A carriage is pulled by a toothed belt that runs some way behind its side plate. A spacer must join the two and grip the belt. Distances are from the side plate's inner face; heights are from the belt's middle.

- Side plate: two M5 countersunk screws at height 0, 9 mm either side of the middle, reaching 9 mm in.
- Belt: 20 mm wide and 3 mm thick, smooth back at 41 mm, teeth facing away. Outside the clamp it runs 6 mm further out, on rollers that begin 50 mm out.
- A toothed counter-plate, 3 mm thick, lies on the teeth from 44 to 47 mm. It has four M3 threads at ±11 mm sideways and ±13 mm in height.
- The rail's underside is at height 18, and begins 46 mm out.
- Belt pull: 400 N peak, both ways.
- The belt must be releasable once the side plate is off.
- Needed: 10 a year.

Belt pull acts in the belt's middle, 42.5 mm out from two screws, so the block tries to turn on the side plate: 400 × 0.0425 = 17 Nm. Measured from the block's edge the further M5 is 26 mm away and carries at most 0.65 kN. That settles the 34 mm width.

The block is 41.2 mm long, 0.2 mm more than the distance to the belt, so the screws squeeze the belt before anything else touches. They pass above and below it, 1.5 mm clear of its edges, and the belt is not pierced.

M3 × 30 is long enough if the heads sit deep. Counterbores run in 17 mm from the side-plate end, which also puts the heads where a key reaches them once the plate is off. A height of 36 mm leaves 2 mm outside those counterbores. The block is milled from aluminium 6061-T6, and its holes are drilled with it standing on end.

The model, in CadQuery:

```python
"""Belt clamp. Four screws, above and below the belt, draw the toothed plate against it."""

import cadquery as cq

PITCH = {2: 0.4, 2.5: 0.45, 3: 0.5, 4: 0.7, 5: 0.8, 6: 1, 8: 1.25, 10: 1.5}
CLEAR = {2: 2.4, 2.5: 2.9, 3: 3.4, 4: 4.5, 5: 5.5, 6: 6.6, 8: 9, 10: 11, 12: 13}
COUNTERBORE = {3: (6, 3.3), 4: (8, 4.3), 5: (9.5, 5.3), 8: (18, 6)}
CLAMP_REACH = 9
BEND = (-272, 372)
BELT_R = 382
BELT_T = 3
SIDE_Y = -70
SIDE_T = 10
CLAMP_W, CLAMP_H, CLAMP_SCREW, CLAMP_LIFT = 34, 36, 9, 6  # it lifts the belt off the rollers, so that the toothed plate passes them
JAW_T = 3
JAW_SCREW = (11, 13)
JAW_SCREW_L = 30


def tapped(d, reach):
    """The room of a blind tapped hole from y = 0 along +y, for a screw that reaches so far in."""
    depth = round(reach + 1.5 * PITCH[d] + 0.1, 1)
    core, end = round(d - PITCH[d] + 0.01, 1) / 2, depth + 2 * PITCH[d]
    points = [(0, 0), (d / 2, 0), (d / 2, depth), (core, depth), (core, end), (0, end + 0.6 * core)]
    return cq.Workplane("XY").polyline(points).close().revolve(360, (0, 0), (0, 1))


SIDE_INNER = SIDE_Y + SIDE_T
JAW_Y, SQUEEZE = BEND[1] - BELT_R - CLAMP_LIFT, 0.2  # the belt's toothed side in the clamp, and how far the screws press the belt together
CLAMP_L = JAW_Y - BELT_T + SQUEEZE - SIDE_INNER
JAW_SEAT = JAW_Y + JAW_T - JAW_SCREW_L - SIDE_INNER  # of the screws' heads in the block

result = (
    cq.Workplane("XZ")
    .box(CLAMP_W, CLAMP_H, CLAMP_L, centered=(True, True, False))
    .translate((0, CLAMP_L, 0))
    .cut(tapped(5, CLAMP_REACH).translate((-CLAMP_SCREW, 0, 0)))
    .cut(tapped(5, CLAMP_REACH).translate((CLAMP_SCREW, 0, 0)))
    .copyWorkplane(cq.Workplane("XZ"))
    .rarray(2 * JAW_SCREW[0], 2 * JAW_SCREW[1], 2, 2)
    .cboreHole(CLEAR[3], COUNTERBORE[3][0], JAW_SEAT)
)
```
